This is the left side of the dark surround that carries a robot's sloping touch screen. Datum: robot centre on the floor, x right, y rearward, in mm.

- Cover glass: 3 thick, 398 wide. Its top passes z = 1154 at y = 0 and rises 15.5° rearward; v runs along that slope.
- Display, 2.3 kg: its ears rest 12 below the glass top, with 2.9 mm screws at x = -148, v = -220 and v = 90.
- M4 standoffs end at (-172, -150, 1035) and (-172, 65, 1090).
- It joins the front piece at x = -150 and the rear piece at v = 118. The rear piece has a tongue, which is bonded inside this rail's wall from v = 104.
- A 3 mm white top plate lies beside it from y = -135 rearward; its top is at z = 1123 at y = 0, with 15° of slope.
- Below: a drawer front up to z = 994; an aluminium deck with its top at z = 1000, which reaches out to x = -205 from y = -256 rearward; and on it a 10.5 mm screw head at (-195, -242), up to z = 1004.
- The surround is 416 wide. 100 a year.

Ledges and lugs point in several directions here: square to the glass, level for the standoffs, and outward for the top plate. A mould would need slides for them, so at 100 a year the rail is printed in PA12 powder, smoothed and painted.

It is a shell with a 2.5 mm wall, up to 82 mm deep under the glass. The top turns inward as a ledge 11 mm wide, on which the glass is held. A small ledge on the outside, 3 mm wide, supports the edge of the white plate.

Two lugs with 2.3 mm pilot holes take the display's ears. A 5 mm rib ties each to the wall, so the display hangs on the shell and not on the glass. Two level feet, 4 mm thick and ribbed, stand on the standoffs. An open notch through the wall's lower edge, 14 mm wide and up to z = 1005, clears the screw head below, which reaches 1 mm into the wall. A round 14 mm pocket would reach x = -202, but the wall's outside is at x = -201.7 there, so it would break through in a slit 4 mm wide, with edges too thin to print. The white side cover hides the notch. The ends are cut square, to be bonded to the neighbouring pieces.

The model, in CadQuery:

```python
"""Left head rail."""

import math
import cadquery as cq

WALL = 3  # thickness of the white top plate
BOND = 0.15  # glue line
# plans: half, widest, front, rear, r_side, r_front, r_rear, r_nose, r_tail
HEAD_PLAN = (208, -100, -344, 206, 1700, 360, 900, 14, 90)
GLASS_PLAN = (199, -100, -339, 196, 1700, 360, 900, 14, 80)
TOP_SLOPE = 15
GLASS_Z, GLASS_SLOPE, GLASS_T = 1154, 15.5, 3  # heights of sloping planes are given at y = 0
RIM_Z = 1123
HEAD_CHAMFER_Z, HEAD_CHAMFER_SLOPE = 1127, 13.5
FRONT_Y = -326
FRONT_R = 408
FRONT_BACK = -258
FRONT_AXIS = FRONT_Y + FRONT_R
PANE_GAP = 3
DRAWER_PITCH, LOW_PITCH, SILL_Z = 142, 254, 314
DRAWER_Z = [SILL_Z + LOW_PITCH + k * DRAWER_PITCH for k in (2, 1, 0)] + [SILL_Z]  # seams under drawers 1 to 4
BROW_Z = DRAWER_Z[0] + DRAWER_PITCH
COVE_Z, COVE_DEPTH = 1023, 20
PANE_HALF = 150
CLEAR = {3: 3.4, 4: 4.5, 5: 5.5, 6: 6.6, 8: 9, 12: 13}
SMALL_PILOT = 2.3  # for 2.9 thread-forming screws


def grid(xs, ys):
    return [(x, y) for x in xs for y in ys]


CELL_HALF = 183
CELL_FRONT = -252
CELL_TOP = 996
LINER_T = 2
CELL_OUT = CELL_HALF + LINER_T
UPRIGHT = 20
FRONT_UPRIGHT = (CELL_OUT + UPRIGHT / 2, CELL_FRONT + UPRIGHT / 2)
ROOF_T = 4
ROOF_TOP = CELL_TOP + ROOF_T
SHORT, LONG, TALL = 35, 90, 150
RAIL_STANDOFFS = {SHORT: (172, -150), LONG: (172, 65), TALL: (18, 178)}  # length and place
LUG_T = 4
HEAD_WALL = 2.5
RAIL_DEPTH = 85
RAIL_JOINT_V = 118
DISPLAY_EARS = grid((-148, 148), (-220, 90))
EAR_DEPTH = 12


def tan(degrees):
    return math.tan(math.radians(degrees))


def cos(degrees):
    return math.cos(math.radians(degrees))


def sloping(z, slope, below=0.0):
    """The plane through height z at y = 0 that rises to the rear, moved down its normal by below."""
    plane = cq.Plane((0, 0, z), (1, 0, 0), (0, -tan(slope), 1))
    return cq.Plane(plane.toWorldCoords((0, 0, -below)), (1, 0, 0), plane.zDir)


def arcs(plan, inset=0.0):
    """Front, nose corner, flank, tail corner and rear of a plan's +x half: centre, radius, first and last angle."""
    half, widest, front_y, rear_y, r_side, r_front, r_rear, r_nose, r_tail = plan
    side = cq.Vector(half - r_side, widest)
    front, rear = cq.Vector(0, front_y + r_front), cq.Vector(0, rear_y - r_rear)

    def corner(end, r_end, r, way):
        a, b, span = r_side - r, r_end - r, end - side
        along = (a * a - b * b + span.Length**2) / (2 * span.Length)
        unit = span.normalized()
        return side + unit * along + cq.Vector(-unit.y, unit.x) * (way * math.sqrt(a * a - along * along))

    nose, tail = corner(front, r_front, r_nose, -1), corner(rear, r_rear, r_tail, 1)
    turns = [-90, *(math.degrees(math.atan2(v.y, v.x)) for v in (nose - front, nose - side, tail - side, tail - rear)), 90]
    radii = (r_front, r_nose, r_side, r_tail, r_rear)
    return [(c, r - inset, a, b) for c, r, a, b in zip((front, nose, side, tail, rear), radii, turns, turns[1:])]


def on_arc(arc, share):
    centre, radius, first, last = arc
    angle = math.radians(first + (last - first) * share)
    return centre + cq.Vector(radius * math.cos(angle), radius * math.sin(angle))


def mirrored(point):
    return cq.Vector(-point.x, point.y, point.z)


def outline(plane, plan, inset=0.0):
    """The whole plan as a wire on a plane, drawn in by inset."""
    front, *flank, rear = [[on_arc(arc, share) for share in (0, 0.5, 1)] for arc in arcs(plan, inset)]
    left = [[mirrored(p) for p in three[::-1]] for three in flank[::-1]]
    ring = [[mirrored(front[2]), front[0], front[2]], *flank, [rear[0], rear[2], mirrored(rear[0])], *left]
    wire = cq.Wire.assembleEdges([cq.Edge.makeThreePointArc(*three) for three in ring])
    return wire.moved(cq.Location(plane))


def on_slope(plan, slope):
    """The plan as it is drawn on a sloping plane."""
    half, widest, front, rear, *radii = plan
    return (half, widest / cos(slope), front / cos(slope), rear / cos(slope), *radii)


def block(x, y, z):
    return cq.Workplane("XY").box(x[1] - x[0], y[1] - y[0], z[1] - z[0], centered=False).translate((x[0], y[0], z[0]))


FAR = 420


def head_body(inset=0.0):
    """Upright walls with a chamfer up to the glass."""
    waist_plane = sloping(HEAD_CHAMFER_Z - inset / 2, HEAD_CHAMFER_SLOPE)
    waistline = outline(waist_plane, on_slope(HEAD_PLAN, HEAD_CHAMFER_SLOPE), inset)
    top = outline(glass_plane(GLASS_T + BOND + inset), on_slope(GLASS_PLAN, GLASS_SLOPE), inset * 0.6)
    foot = waistline.moved(cq.Location((0, 0, -260)))
    return cq.Workplane(obj=cq.Solid.makeLoft([foot, waistline, top], True))


def glass_plane(below=0.0):
    return sloping(GLASS_Z, GLASS_SLOPE, below)


def cove(inset=0.0):
    """The hollow under the brow, turned about the axis of the drawer fronts."""
    r, top, depth = FRONT_R - inset, COVE_Z + inset, COVE_DEPTH + inset
    return (
        cq.Workplane("XZ", origin=(0, FRONT_AXIS, 0))
        .moveTo(r, BROW_Z - 30)
        .lineTo(r + 80, BROW_Z - 30)
        .lineTo(r + 80, top)
        .lineTo(r + depth, top)
        .tangentArcPoint((-depth, -depth))
        .close()
        .revolve(360, (0, 0, 0), (0, 1, 0))
    )


def head_shell():
    """The dark surround, open below, with a flange for the glass and a ledge for the white top plate."""
    opening = (
        cq.Workplane(glass_plane(12))
        .add(outline(glass_plane(12), on_slope(GLASS_PLAN, GLASS_SLOPE), 11))
        .toPending()
        .extrude(12)
    )
    plan = on_slope(HEAD_PLAN, TOP_SLOPE)
    ledge_plane = sloping(RIM_Z, TOP_SLOPE, WALL + 2.5)
    ledge = (
        cq.Workplane(ledge_plane)
        .add([outline(ledge_plane, plan, -3), outline(ledge_plane, plan, 2.2)])
        .toPending()
        .extrude(2.5 - BOND)
        .intersect(block((20, FAR), (-150, FAR), (0, 1300)))
    )
    return (
        head_body()
        .cut(cove())
        .cut(head_body(HEAD_WALL).cut(cove(HEAD_WALL)))
        .cut(opening)
        .cut(block((-FAR, FAR), (-FAR, FAR), (0, BROW_Z + PANE_GAP / 2)))
        .cut(block((-FAR, FAR), (FRONT_BACK, FAR), (0, ROOF_TOP)))
        .union(ledge)
    )


def screw_lug(at):
    """A ribbed foot that runs to the head's wall"""
    return (
        block((-7, 60), (-7, 7), (0, LUG_T))
        .edges("|Z")
        .fillet(5)
        .union(block((6, 60), (-2, 2), (0, 16)))
        .cut(cq.Workplane("XY").circle(CLEAR[4] / 2).extrude(LUG_T))
        .translate(at)
        .intersect(head_body(1))
        .cut(cove(1))
    )


def on_glass(shape):
    """The head's rails have z = 0 on top of the cover glass."""
    return cq.Workplane(obj=shape.val().moved(cq.Location(glass_plane()).inverse))


def make_head_rail_right():
    rail = on_glass(head_shell()).intersect(block((PANE_HALF + 0.1, FAR), (-FAR, RAIL_JOINT_V), (-RAIL_DEPTH, 0)))
    for u, v in (ear for ear in DISPLAY_EARS if ear[0] > 0):  # display lugs
        lug = (
            block((u - 7, u + 7), (v - 7, v + 7), (-EAR_DEPTH - 12, -EAR_DEPTH))
            .union(block((u, FAR), (v - 2.5, v + 2.5), (-EAR_DEPTH - 14, -EAR_DEPTH)))
            .intersect(on_glass(head_body(1.2)))
        )
        pilot = cq.Workplane("XY", origin=(u, v, -EAR_DEPTH)).circle(SMALL_PILOT / 2).extrude(-15)
        rail = rail.union(lug).cut(pilot)
    for length, at in RAIL_STANDOFFS.items():
        if length != TALL:
            rail = rail.union(on_glass(screw_lug((*at, ROOF_TOP + length))))
    x, y = FRONT_UPRIGHT  # an open notch clears the screw's head there
    return rail.cut(on_glass(block((x, FAR), (y - 7, y + 7), (ROOF_TOP - 1, ROOF_TOP + 5))))


part = make_head_rail_right()

result = part.mirror("YZ")
```
